When a robot's base axis overruns, something on its turning ring has to strike a crash buffer. That is this part's main job. In normal turns it also pushes the sliding block that carries the buffers along its track, so that the axis can turn more than once round.

Datum: the ring's flat underside and the turning axis.
- The ring is 490 mm across. Three of its M16 screws can be used, at radius 223 mm and 20° apart. Inside radius 208 mm lies the ring's body.
- Buffers 48 mm across arrive from either side, centred at radius 282 mm and 7 mm below the underside. They must meet flat faces 40 mm either side of the middle screw's radius.
- Force: 125 kN, once, from either direction. The part should bend before it breaks.
- Free room: out to radius 316 mm, 47 mm below the underside and, outside the ring, 33 mm above it.
- 1,000 a year, in an oily, dusty place.

The buffers arrive partly above the ring's underside but outside its rim, so the part needs a flat plate under the ring and a thick nose beyond it. One ductile-iron casting gives both, and it yields before it cracks.

The nose is a cylinder 48 mm across, matching the buffers, and is faced to 80 mm long. Its outer side is milled flat 303.5 mm from the axis, which leaves 10 mm to the wall at its corners. Between nose and ring rim there is 13 mm.

The plate is machined on top and leaves 22 mm under the screw heads. The force acts 68 mm outside the screws' centre, so the outer screws take most: 42 kN of direct shear and 55 kN from the twist, together about 67 kN. An M16 screw of class 10.9 shears at about 98 kN. The screws should be changed after a crash.

CAD program (CadQuery, mm):

```python
"""Stop dog. The turning axis is z, the middle screw lies toward +x, and the underside of the ring (the A1 reducer's flange) is at z = 270."""

import math
import cadquery as cq

STOCK = 3  # on machined faces of castings


def polar(radius, angle):
    return radius * math.cos(math.radians(angle)), radius * math.sin(math.radians(angle))


A1_BODY, A1_FLANGE, A1_FLANGE_FROM = 416, 490, 44
BASE_TOP = 226
STOP_OUT = 282
DOG_HEIGHT, DOG_NOSE = 263, (48, 80)  # the nose's diameter and width
DOG_TOP, DOG_PLATE, DOG_GRIP, DOG_SPAN = BASE_TOP + A1_FLANGE_FROM, 25, 22, 25
DOG_BOLTS = [polar(223, angle) for angle in (-20, 0, 20)]  # the dog lies under the ring, on three of the case's screws


def dog_outline(height):
    """The outline at a height, drawn in by the draft on either side of DOG_HEIGHT."""
    inner, outer, half, corner = A1_BODY / 2 + 1.5, A1_FLANGE / 2, DOG_NOSE[1] / 2 + 2, 10
    draft = abs(height - DOG_HEIGHT) * math.tan(math.radians(1.5))

    # directions and centres of the rounded corners
    inner_angle = DOG_SPAN - math.degrees(math.asin(corner / (inner + corner)))
    outer_angle = DOG_SPAN - math.degrees(math.asin(corner / (outer - corner)))
    neck_angle = math.degrees(math.asin((half + corner) / (outer + corner)))
    inner_center = polar(inner + corner, inner_angle)
    outer_center = polar(outer - corner, outer_angle)
    neck_x = polar(outer + corner, neck_angle)[0]

    inner, outer, half, front = inner + draft, outer - draft, half - draft, STOP_OUT - draft
    convex, concave = corner - draft, corner + draft
    du, dv = polar(convex, DOG_SPAN + 90)
    side_in = (inner_center[0] + du, inner_center[1] + dv)
    side_out = (outer_center[0] + du, outer_center[1] + dv)
    return (
        cq.Workplane("XY", origin=(0, 0, height))
        .moveTo(*polar(inner, inner_angle))
        .radiusArc(side_in, convex)
        .lineTo(*side_out)
        .radiusArc(polar(outer, outer_angle), convex)
        .radiusArc(polar(outer, neck_angle), outer)
        .radiusArc((neck_x, half), -concave)
        .lineTo(front, half)
        .lineTo(front, -half)
        .lineTo(neck_x, -half)
        .radiusArc(polar(outer, -neck_angle), -concave)
        .radiusArc(polar(outer, -outer_angle), outer)
        .radiusArc((side_out[0], -side_out[1]), convex)
        .lineTo(side_in[0], -side_in[1])
        .radiusArc(polar(inner, -inner_angle), convex)
        .radiusArc(polar(inner, inner_angle), -inner)
        .close()
        .val()
    )


def dog_body():
    body = (
        cq.Workplane("XZ", origin=(STOP_OUT, 0, DOG_HEIGHT))
        .circle(DOG_NOSE[0] / 2)
        .extrude(DOG_NOSE[1] / 2 + STOCK, both=True)
    )
    for end in (DOG_TOP + STOCK, DOG_TOP - DOG_PLATE):
        plate = cq.Solid.makeLoft([dog_outline(DOG_HEIGHT), dog_outline(end)], True)
        body = body.union(cq.Workplane(obj=plate))
    return body


dog = dog_body()

# the face under the ring
dog = dog.cut(
    cq.Workplane("XY", origin=(219, 0, DOG_TOP)).box(56, 240, STOCK + 1, centered=(True, True, False))
)

# screw holes, with spot faces below
screws = cq.Workplane("XY", origin=(0, 0, DOG_TOP - DOG_GRIP)).pushPoints(DOG_BOLTS)
dog = dog.cut(screws.circle(25 / 2).extrude(-5))
dog = dog.cut(screws.circle(17.5 / 2).extrude(DOG_GRIP + 1, both=True))

# the nose's front and sides
dog = dog.cut(
    cq.Workplane("XY", origin=(STOP_OUT + 21.5, 0, DOG_HEIGHT))
    .box(STOCK + 1, DOG_NOSE[1] + 24, 30, centered=(False, True, True))
)
for side in (1, -1):
    dog = dog.cut(
        cq.Workplane("XZ", origin=(STOP_OUT, side * DOG_NOSE[1] / 2, DOG_HEIGHT))
        .circle((DOG_NOSE[0] + 24) / 2)
        .extrude(-side * 8)
    )

result = dog
```
